This part turns a robot's universal joint from a gearhead shaft above it.

Datum: joint centre, z up along the shaft, joint pins along x.
- Shaft: Ø16 from z = 29 to a shoulder at z = 57; key 5 × 5 × 25 on the +x side, centred at z = 43. No play is allowed in either direction of turning.
- Joint pins run in flanged bushes, Ø10 outside and 6.5 mm long below the flange, pressed in from outside. The flanges' inner faces are at x = ±26.
- The joint's other half tilts 40° and sweeps up to z = 25; its cross is 35 mm wide.
- Screw heads of the fixed ring above hang down to z = 59.
- For zeroing, a Ø6 dowel links this part to that ring, 31 mm from the axis on the +y side.
- Load: 16 N m, reversing; rarely 3.2 kN upward.
- Dry hall. 150 a year.

Reversing torque would work a plain keyed bore loose, so the bore is slit and clamped. Two M6 screws cross the 1.5 mm slit at z = 36 and 49, their heads sunk 16 mm. The key then only sets the angle. If the clamp slipped, the key would still hold: 16 N m at 8 mm is 2 kN, about 42 MPa on its straight flank.

It is milled from 6061-T6, since slit, ears and tab lie in different directions; the keyway is broached right through.

The two ears are 8 mm thick with a 10 mm radius round the bushes, bored in line. The body starts at z = 28, which leaves 3 mm above the tilting half, and ends at the shaft's shoulder at 57, 2 mm below the ring's screw heads.

An 8 mm thick tab reaches out on the +y side, opposite the slit, and carries the zero hole. It narrows to 12 mm at its end.

The part in FreeCAD (millimetres):

```python
"""Fork."""

import FreeCAD as App
import Part
from FreeCAD import Vector
import math

PITCH = {3: 0.5, 4: 0.7, 5: 0.8, 6: 1.0, 8: 1.25, 10: 1.5, 12: 1.75}
TAP_DRILL = {3: 2.5, 4: 3.3, 5: 4.2, 6: 5.0, 8: 6.8, 10: 8.5, 12: 10.2}
CLEARANCE = {3: 3.4, 4: 4.5, 5: 5.5, 6: 6.6, 8: 9.0, 10: 11.0}
COUNTERBORE = {5: 10, 6: 11, 10: 17.5}
LEAD_IN = 0.5
ZERO_PIN_D = 6
EAR_IN, EAR_OUT, EAR_R, FORK_FLOOR = 18, 26, 10, 28
FORK_BACK, FORK_FRONT, FORK_CORNER, FORK_END, FORK_BORE, SLIT = -21, 13, 3, 57, 16, 1.5
FORK_SCREW_Y, FORK_SCREWS_Z, FORK_SINK, FORK_THREAD = -13, (36, 49), 16, 44
ZERO_TAB_W, ZERO_TAB_T = 12, 8  # a dowel through the tab and into the fixed ring above sets the zero
KEY_W = 5
KEYWAY_TO = 10.3
BUSH_D = 10
TURN_CIRCLE = 62
X, Z = Vector(1, 0, 0), Vector(0, 0, 1)


def polar(r, angle):
    return r * math.cos(math.radians(angle)), r * math.sin(math.radians(angle))


def bore(d, depth, origin, normal):
    return Part.makeCylinder(d / 2, depth, origin, normal * -1)


def lead_in(d, origin, normal):
    return Part.makeCone(d / 2 + LEAD_IN, d / 2, LEAD_IN, origin, normal * -1)


def seat(d, depth, origin, normal):
    return [bore(d, depth, origin, normal), lead_in(d, origin, normal)]


def tapped(m, depth, origin, normal):
    """A blind thread, drilled three pitches deeper."""
    return [bore(m, depth, origin, normal), bore(TAP_DRILL[m], depth + 3 * PITCH[m], origin, normal)]


def counterbored(m, sink, depth, origin, normal):
    return [bore(COUNTERBORE[m], sink, origin, normal), bore(CLEARANCE[m], depth, origin, normal)]


def pinch_hole(m, sink, slit, depth, origin, normal):
    """Counterbored and clear as far as the slit, and tapped beyond it."""
    return counterbored(m, sink, slit, origin, normal) + tapped(m, depth, origin, normal)


def block(x, y, z):
    """A box between two values on each axis."""
    return Part.makeBox(x[1] - x[0], y[1] - y[0], z[1] - z[0], Vector(x[0], y[0], z[0]))


TURN_ZERO = polar(TURN_CIRCLE / 2, 90)
FORK_PINCH = [Vector(EAR_OUT, FORK_SCREW_Y, z) for z in FORK_SCREWS_Z]


def ears():
    """The fork's two ears; their bushes go in from outside."""
    left, right = Vector(EAR_IN, -EAR_R, 0), Vector(EAR_IN, EAR_R, 0)
    arc = Part.Arc(left, Vector(EAR_IN, 0, -EAR_R), right).toShape()
    sides = Part.makePolygon([right, Vector(EAR_IN, EAR_R, FORK_FLOOR), Vector(EAR_IN, -EAR_R, FORK_FLOOR), left])
    ear = Part.Face(Part.Wire([arc] + sides.Edges)).extrude(X * (EAR_OUT - EAR_IN))
    ear = ear.cut(seat(BUSH_D, EAR_OUT - EAR_IN, Vector(EAR_OUT, 0, 0), X))
    return [ear, ear.mirror(Vector(0, 0, 0), X)]


def fork_body():
    body = block((-EAR_OUT, EAR_OUT), (FORK_BACK, FORK_FRONT), (FORK_FLOOR, FORK_END))
    return body.makeFillet(FORK_CORNER, [e for e in body.Edges if e.BoundBox.ZLength > 1])


def zero_tab():
    half = [(EAR_OUT, 0), (EAR_OUT, FORK_FRONT), (ZERO_TAB_W / 2, TURN_ZERO[1] + ZERO_PIN_D)]
    corners = half + [(-x, y) for x, y in half[::-1]]
    points = [Vector(x, y, FORK_END - ZERO_TAB_T) for x, y in corners]
    return Part.Face(Part.makePolygon(points + points[:1])).extrude(Z * ZERO_TAB_T)


def make_fork():
    """Two screws across the slit clamp it on the gearhead's shaft; the key clocks it."""
    part = fork_body().multiFuse([zero_tab()] + ears()).removeSplitter()
    part = part.cut(seat(FORK_BORE, FORK_END - FORK_FLOOR, Vector(0, 0, FORK_END), Z))
    part = part.cut(seat(ZERO_PIN_D, ZERO_TAB_T, Vector(*TURN_ZERO, FORK_END), Z))
    part = part.cut(block((0, KEYWAY_TO), (-KEY_W / 2, KEY_W / 2), (FORK_FLOOR, FORK_END)))
    part = part.cut(block((-SLIT / 2, SLIT / 2), (FORK_BACK, 0), (FORK_FLOOR, FORK_END)))
    for origin in FORK_PINCH:
        part = part.cut(pinch_hole(6, FORK_SINK, EAR_OUT, FORK_THREAD, origin, X))
    return part.removeSplitter()


result = make_fork()
Part.show(result)
```
